Four black dots decorate the belly of a toy robot, showing through holes in its white shell. The holes are 5.9 mm across and run straight fore and aft, in a level row at 12.5 mm pitch, through a wall 1.6 mm thick. Round each hole the shell has a raised ring, 8.2 mm across and 0.5 mm proud of the skin. Measured forward from the shell's rear joint plane, the skin stands at 36.4 mm in the middle of the row, 36.2 mm at the inner holes and 33.4 mm at the outer ones, and it leans forward going up by about 1 in 7. The drive's flat front stands at 27.4 mm, with one boss to 29 mm near an inner hole. The dots should stand about 1 mm proud of the skin, and a child must not be able to pull one out. The yearly need is 100,000 sets of four.

Four loose buttons would mean four small parts to place and four that could come off. I join them on one strip behind the wall, 45 × 7.5 mm, which is wider than the holes. The dots go in from inside and cannot be drawn out from the front.

The strip follows the inside of the shell and is 1.1 mm thick, so it lies flat for gluing and stays clear of the drive. Each dot is about 5.7 mm across at its front and widens by 0.6° a side toward the strip, for draft; about 0.1 mm is left round it in the hole, and about 0.05 mm at the roots of the outer two. It stands 0.9 mm proud of the skin, and so 0.4 mm proud of the ring round it, with a rounded edge and a dish 3.4 mm wide.

Solid dots would be thick lumps that sink as they cool, so each is cored from behind by a hole 2.9 mm across, which leaves walls of about 1.4 mm. The piece is injection moulded in black ABS.

CAD program (CadQuery, mm):

```python
"""Dot strip. y = 0 is the shell's joint plane and the front lies toward -y; z is up, with the row of dots at z = 72.7."""

import math
import cadquery as cq

WALL = 1.6
DRAFT, PIN_DRAFT = 1, 0.6
TORSO = [(40, 41.4, 28.5, 35.5, 2.25, 2.2), (63, 42.2, 34.3, 37.8, 2.25, 2.2), (72, 42.3, 36.3, 38.7, 2.25, 2.2), (82, 41.9, 37.3, 39.1, 2.25, 2.25),
         (92, 40.8, 36.7, 38.8, 2.25, 2.35), (102, 39.1, 34.6, 38.1, 2.25, 2.5), (110, 37, 31.7, 36.6, 2.3, 2.75), (116, 34.4, 28.8, 33.1, 2.3, 2.85),
         (120.5, 30.8, 25.2, 28.4, 2.25, 2.6), (123, 27.4, 22.7, 25.7, 2.15, 2.3), (125.5, 24.4, 21, 23.8, 2.05, 2.1), (128, 22.8, 20.6, 22.8, 2, 2),
         (130, 23, 21.8, 23, 2, 2), (132, 24.2, 23.5, 24.2, 2, 2), (135, 25.6, 25.2, 25.6, 2, 2)]
DOT_Z = 72.7
DOT_D = 5.7
DOT_DISH_D = 3.4
DOT_PITCH = 12.5
DOTS = [((k - 1.5) * DOT_PITCH, DOT_Z) for k in range(4)]


def polar(radius, angle, centre=(0, 0)):
    return centre[0] + radius * math.cos(math.radians(angle)), centre[1] + radius * math.sin(math.radians(angle))


def peg(at, a, b, d, draft=0):
    """A round feature along y: d across at a, and wider by its draft toward b."""
    base, way = cq.Vector(at[0], a, at[1]), cq.Vector(0, 1, 0)
    if not draft:
        solid = cq.Solid.makeCylinder(d / 2, b - a, base, way)
    else:
        solid = cq.Solid.makeCone(d / 2, d / 2 + (b - a) * math.tan(math.radians(draft)), b - a, base, way)
    return cq.Workplane(obj=solid.rotate(base, base + way, 37))


def running(steps):
    """The distance covered at the start and after each step."""
    marks = [0]
    for step in steps:
        marks.append(marks[-1] + step)
    return marks


def span(marks, s):
    """The index of the last mark that s has reached."""
    return sum(mark <= s for mark in marks) - 1


def smooth(rows, count):
    """Rows at even steps, on curves that pass through the given ones and never overshoot them."""
    steps = [math.hypot(b[0] - a[0], max(abs(v - u) for u, v in zip(a[1:4], b[1:4]))) for a, b in zip(rows, rows[1:])]
    rates = [[(v - u) / h for u, v in zip(a, b)] for a, b, h in zip(rows, rows[1:], steps)]
    slopes = [rates[0], *([2 * p * q / (p + q) if p * q > 0 else 0 for p, q in zip(a, b)] for a, b in zip(rates, rates[1:])), rates[-1]]
    marks, out = running(steps), []
    for i in range(count):
        s = marks[-1] * i / (count - 1)
        k = min(span(marks, s), len(steps) - 1)
        t, h = (s - marks[k]) / steps[k], steps[k]
        out.append([(1 + 2 * t) * (1 - t) ** 2 * a + t * (1 - t) ** 2 * h * p + t * t * (3 - 2 * t) * b + t * t * (t - 1) * h * q
                    for a, b, p, q in zip(rows[k], rows[k + 1], slopes[k], slopes[k + 1])])
    return out


def inset(rows, wall):
    """Rows (height, from, to, depth, fullness) of the surface that lies a wall further in."""
    out = []
    for k, row in enumerate(rows):
        a, b = rows[max(k - 1, 0)], rows[min(k + 1, len(rows) - 1)]
        out.append([row[0], *(row[i] + sign * wall * math.hypot(1, (b[i] - a[i]) / (b[0] - a[0])) for i, sign in ((1, 1), (2, -1), (3, -1))), row[4]])
    return out


def half_section(height, x0, x1, depth, n, past):
    """Half a rounded section that spans x0 to x1 at the parting y = 0, leans in from there for draft, and runs a little past it."""
    lean, reach = math.tan(math.radians(DRAFT)), depth + past
    half = (x1 - x0) / 2 / (1 - (past / reach) ** n) ** (1 / n)
    fine = []
    for k in range(241):
        c, s = polar(1, 0.75 * k)
        y = reach * abs(s) ** (2 / n) * (0 < k < 240) - past
        fine.append(cq.Vector((x0 + x1) / 2 + (half - lean * y) * math.copysign(abs(c) ** (2 / n), c), y, height))
    run = running((b - a).Length for a, b in zip(fine, fine[1:]))
    spots = [(span(run, s := run[-1] * k / 16), s) for k in range(1, 16)]
    points = [fine[0], *(fine[i] + (fine[i + 1] - fine[i]) * ((s - run[i]) / (run[i + 1] - run[i])) for i, s in spots), fine[-1]]
    ends = [cq.Vector(-lean, up, 0).normalized() * (run[-1] / 16) for up in (1, -1)]
    curve = cq.Edge.makeSpline(points, tangents=ends, parameters=list(range(17)), scale=False)
    return cq.Wire.assembleEdges([curve, cq.Edge.makeLine(fine[-1], fine[0])])


def torso(wall=0):
    """The front half of the torso, a wall further in."""
    rows = inset(smooth([(z, -a, a, front, n) for z, a, front, rear, n, m in TORSO], 46), wall)
    solid = cq.Solid.makeLoft([half_section(*row, 2 + wall) for row in rows])
    return cq.Workplane(obj=solid.rotate(cq.Vector(0, 0, 0), cq.Vector(0, 0, 1), 180))


skin = torso()


def torso_skin(depth):
    """The torso's surface moved in along the draw by so much: the floor of a recess, or the top of a relief."""
    return skin.translate((0, depth, 0))


lining = torso(WALL).translate((0, 0.02, 0))

# behind the shell
strip = (
    cq.Workplane("XZ", origin=(0, -45, DOT_Z))
    .slot2D(3 * DOT_PITCH + 7.5, 7.5)
    .extrude(-25)
    .intersect(lining)
)

for at in DOTS:
    dot = peg(at, -38, -25, DOT_D - 0.05, PIN_DRAFT).intersect(torso_skin(-0.9))
    strip = strip.union(dot.faces("<Y").edges().fillet(0.6))

for at in DOTS:
    strip = strip.cut(peg(at, -45, -25, DOT_DISH_D).cut(torso_skin(-0.65)))

strip = strip.cut(lining.translate((0, 1.1, 0)))

for at in DOTS:
    strip = strip.cut(peg(at, -38, -25, DOT_D - 2.8, PIN_DRAFT).intersect(torso_skin(0.6)))

result = strip
```
